- Carries the field and the winding of a six-pole, 50 Hz motor of 7.5 kW.
- Outside: an aluminium frame bored to 260 mm with a 5 mm wall. The core is shrunk in, with the frame at 150 C, and must stay tight when warm.
- Inside: a rotor of 179.2 mm diameter and 180 mm length, with an air gap of 0.4 mm.
- Peak flux density in the gap: 0.76 T.
- Winding: 36 slots, each with 36 conductors of two 1.12 mm wires, a 0.3 mm liner and a wedge 2 mm high. The wires are drawn in from the bore.
- Low iron loss, as it runs without pause.
- 3,000 motors a year.

Alternating flux calls for thin sheets. 360 stampings of 0.5 mm M400-50A, interlocked, make the 180 mm stack. At this number a stamping tool pays, and it repeats all 36 slots exactly.

The slots widen outward from 8 to 11 mm, which keeps the teeth nearly parallel at 8.1 to 8.6 mm. Each tooth gathers the flux of a 15.7 mm pitch: 0.76 x 15.7 / 8.1 = 1.47 T, below saturation. The ring behind the slots is 18 mm deep and carries about 1.3 T.

The slot's copper space is about 165 mm2 for 71 mm2 of wire, so the coils can be drawn in without force. The mouth is 2.8 mm wide: room for the wires, yet narrow enough to hold the wedge.

The outside is ground to 260.3 mm. The heated frame opens by about 0.7 mm, so the core drops in and is gripped by 0.3 mm when cold.

CAD program (CadQuery, mm):

```python
"""Stator core."""

import cadquery as cq

SHRINK = 0.3
STATOR_D = 260
STATOR_BORE = 180
STACK_L = 180
SLOTS, SLOT, SLOT_R = 36, [(1.4, 91), (4, 92.2), (4, 93), (5.5, 112)], 3  # half widths and radii; the wedge fills it to the third


def mirrored(points):
    """A section that is alike left and right, from its right side upward."""
    return cq.Workplane("XY").polyline([*points, *[(-x, z) for x, z in points[::-1]]]).close()


def slot_ring(count, slot):
    return (
        cq.Workplane("XY")
        .polarArray(0, 0, 360, count)
        .eachpoint(lambda loc: slot.val().moved(loc))
    )


stock = 0

slot = (
    mirrored([(SLOT[0][0], STATOR_BORE / 2 - 1), *SLOT])
    .extrude(STACK_L)
    .edges("|Z and >Y")
    .fillet(SLOT_R)
)

core = (
    cq.Workplane("XY")
    .circle((STATOR_D + SHRINK) / 2 + stock)
    .circle(STATOR_BORE / 2)
    .extrude(STACK_L)
    .cut(slot_ring(SLOTS, slot))
)

result = core
```
